Each driven wheel of an indoor robot rides on a vertical slide under two coil springs, and this part stands inside one spring. It also ties the base plate to the plate above, whose underside is 114 mm higher; both have a 5.5 mm hole on its axis. Heights count from the base plate. The spring is 79 mm long when free, has a mean diameter of 14.2 mm and 12.4 mm of room inside, and sits between 59 and 114 on a loose washer of 10.5 mm bore. Below it the wheel carrier, with a 12 mm bore, moves 10 mm up and 15 mm down; it is guided elsewhere and must not touch. A rubber stop washer, 20 mm across and 2 mm thick, grips the foot. The spring pushes with up to 79 N, and a hard bump pulls the part with 400 N. Yearly need: 4,000.

The spring is 79/14.2 = 5.6 times as long as it is wide, slender enough to bow sideways, so it needs a core. The room inside spring, washer and carrier sets the diameter. At 10 mm the post leaves 1.2 mm round it in the spring and 1 mm in the carrier's bore, which keeps it out of the guiding.

Strength is no issue: 400 N on the threaded end, a ring of 10 over 5 mm, is 400/59 = 7 MPa.

I take C45 rather than aluminium because the coils can rub along it. Zinc plating keeps rust off. The part is bright bar, so the outside needs no turning; both ends are faced to 114 mm and tapped M5, 15 mm deep. The chamfered end lets the rubber washer stretch on.

CAD program (OpenSCAD, mm):

```openscad
// Guide post.

$fn = 96;

PLATE_Z = 98;
PLATE_T = 5;
PLATE_TOP = PLATE_Z + PLATE_T;
LEAD_IN = 0.5;
DROOP = 15;
POST_D = 10;
CARRIER_BAR = 40;
STOP_WASHER_T = 2;
CARRIER_LOW = PLATE_TOP + STOP_WASHER_T + DROOP;
CARRIER_HIGH = CARRIER_LOW + CARRIER_BAR;
SPRING_L = 55;
SPRING_SEAT = [20, 10.5, 2];  // ISO 7089 M10
TRAY_Z = CARRIER_HIGH + SPRING_SEAT[2] + SPRING_L;
PITCH = 0.8;  // of the M5 thread
RUN_ON = 3;  // a blind hole is drilled so many pitches past its thread
EPS = 0.01;

// A blind metric thread, open at z = 0 and going up.
module tapped(d, depth) {
    translate([0, 0, -EPS]) {
        cylinder(d = d, h = depth + EPS);
        cylinder(d = d - PITCH, h = depth + RUN_ON * PITCH + EPS);
    }
}

// A round bar, tapped three diameters deep at both ends.
module spacer(d, length, thread) {
    difference() {
        rotate_extrude()
            polygon([
                [0, 0],
                [d / 2 - LEAD_IN, 0],
                [d / 2, LEAD_IN],
                [d / 2, length - LEAD_IN],
                [d / 2 - LEAD_IN, length],
                [0, length]
            ]);
        tapped(thread, 3 * thread);
        translate([0, 0, length])
            mirror([0, 0, 1])
                tapped(thread, 3 * thread);
    }
}

spacer(POST_D, TRAY_Z - PLATE_TOP, 5);
```
